- Handle and frame of a hand gauge. A graduated sleeve slides in it and is read to 0.1 mm.
- Datum: front end, x = 0, on the axis.
- Sleeve: 14.94 mm diameter; its 15.94 mm collar stops at x = 52 and travels 46 mm back. Its 1 mm lines face one side and fall on whole millimetres from x = 0 at whole readings.
- Cap: seats at x = 111; M17 × 1 spigot, 9 mm long.
- Guide key: M3 at x = 49, 135° from the reading side, going underneath.
- Lock on top at x = 28: saddle of 20 mm radius, 5.5 mm pad reaching the sleeve, M1.6 screws at x = 20 and 36, entering 1.6 mm. It pulls up with 350 N.
- Turned by oily fingers with 0.16 N m; chips and cutting fluid.
- Fits a slot 22 mm wide.
- 1,500 a year.

I use a hollow 6061-T6 profile, sawn, turned at both ends, milled and black anodised. A simple die pays at 1,500 and gives four crowned sides, 19 mm across, that oily fingers can turn. The 20 mm crown radius also fits the lock's saddle.

The guide is 15 mm, closing to 14.99 under the anodising, so the sleeve has 0.05 mm of play. Behind x = 52 the bore opens to 16.1 mm and leaves a shoulder for the collar. The M17 thread runs 11 mm deep, 2 mm beyond the spigot, so the cap seats on its shoulder.

The nose tapers to 15.8 mm, which brings the edge for whole millimetres close to the scale. For tenths I cut a 29.5 × 3.4 mm window and eleven vernier lines 2.1 mm apart. A milled flat leaves only 0.3 mm of wall at the window's lower edge, to limit parallax; the lines are 0.1 mm deep. The top wall is 2 mm, enough for the M1.6 threads without reaching the sleeve.

The model, in CadQuery:

```python
"""Housing."""

from math import radians, sqrt, tan
import cadquery as cq

housing_l, across, crown_r, corner_r = 111, 19, 20, 6
nose_d, neck_d, nose_cone_l, nose_l = 15.8, 18.4, 5.5, 7.5
bore_d, rear_bore_d, shoulder_x = 15, 16.1, 52
cap_thread_d, cap_thread_pitch = 17, 1  # six turns engage, as strong as the tube round them
window_x, window_z, window_l, window_w = 28, 1.4, 29.5, 3.4
flat_y, flat_l, flat_r = 7.8, 35, 1.5  # the window's edge is thin, against parallax
vernier_x, vernier_pitch, vernier_lines, vernier_l = 17, 2.1, 11, 2
line_depth, line_angle = 0.1, 60  # a fine V: cut bright through the anodising, filled black on the plated sleeve
foot_hole_d = 6
key_x = 49
key_angle = 135
key_d = 3
stroke = 46
collar_l = 4
spigot_l = housing_l - shoulder_x - collar_l - stroke  # its face stops the sleeve
seat_screw_d = 1.6
seat_screw_x = 8
cap_seat_l = spigot_l + 2 * cap_thread_pitch  # the thread runs out beyond the spigot, so the cap seats on its shoulder
line_w = 2 * line_depth * tan(radians(line_angle / 2))


def half_section(*points):
    """The outline of a turned piece, from pairs of place on the axis and diameter."""
    return cq.Workplane("XY").polyline([(along, d / 2) for along, d in points]).close()


def radial(x, angle):
    """A place on the axis whose z points outward, at an angle above the window side."""
    return cq.Location((x, 0, 0), (90 - angle, 0, 0))


def housing_section():
    crown_offset = crown_r - across / 2
    corner = (sqrt(2 * crown_r**2 - crown_offset**2) - crown_offset) / 2  # where two crowns meet
    return (
        cq.Workplane("YZ")
        .moveTo(corner, -corner)
        .threePointArc((across / 2, 0), (corner, corner))
        .threePointArc((0, across / 2), (-corner, corner))
        .threePointArc((-across / 2, 0), (-corner, -corner))
        .threePointArc((0, -across / 2), (corner, -corner))
        .close()
    )


housing = housing_section().extrude(housing_l).edges("|X").fillet(corner_r)
turned = half_section(
    (0, bore_d), (0, nose_d), (nose_cone_l, neck_d), (nose_l, neck_d), (nose_l, neck_d + 4),
    (housing_l - 2, neck_d + 4), (housing_l, neck_d), (housing_l, cap_thread_d),
    (housing_l - cap_seat_l, cap_thread_d), (housing_l - cap_seat_l, rear_bore_d),
    (shoulder_x, rear_bore_d), (shoulder_x, bore_d),
).revolve(360, (0, 0, 0), (1, 0, 0))
housing = housing.intersect(turned)

# Vernier flat, window and lines
flat = (
    cq.Workplane("XY")
    .box(flat_l, 6, 2 * across)
    .edges("|Z")
    .fillet(flat_r)
    .translate((window_x, -flat_y - 3, 0))
)
window = (
    cq.Workplane("XZ")
    .center(window_x, window_z)
    .slot2D(window_l, window_w)
    .extrude(across)
)
housing = housing.cut(flat).cut(window)

line = (
    cq.Workplane("XY")
    .polyline([(-line_w / 2, 0), (0, -line_depth), (line_w / 2, 0), (0, line_depth)])
    .close()
    .extrude(-window_w / 2 - vernier_l)
)
for k in range(vernier_lines):
    housing = housing.cut(line.translate((vernier_x + k * vernier_pitch, -flat_y, window_z)))

# Holes for the lock screw, the seat screws and the key
for x, angle, d in ((window_x, 90, foot_hole_d), (window_x - seat_screw_x, 90, seat_screw_d),
                    (window_x + seat_screw_x, 90, seat_screw_d), (key_x, -key_angle, key_d)):
    housing = housing.cut(cq.Workplane(cq.Plane(radial(x, angle))).circle(d / 2).extrude(across))

result = housing
```
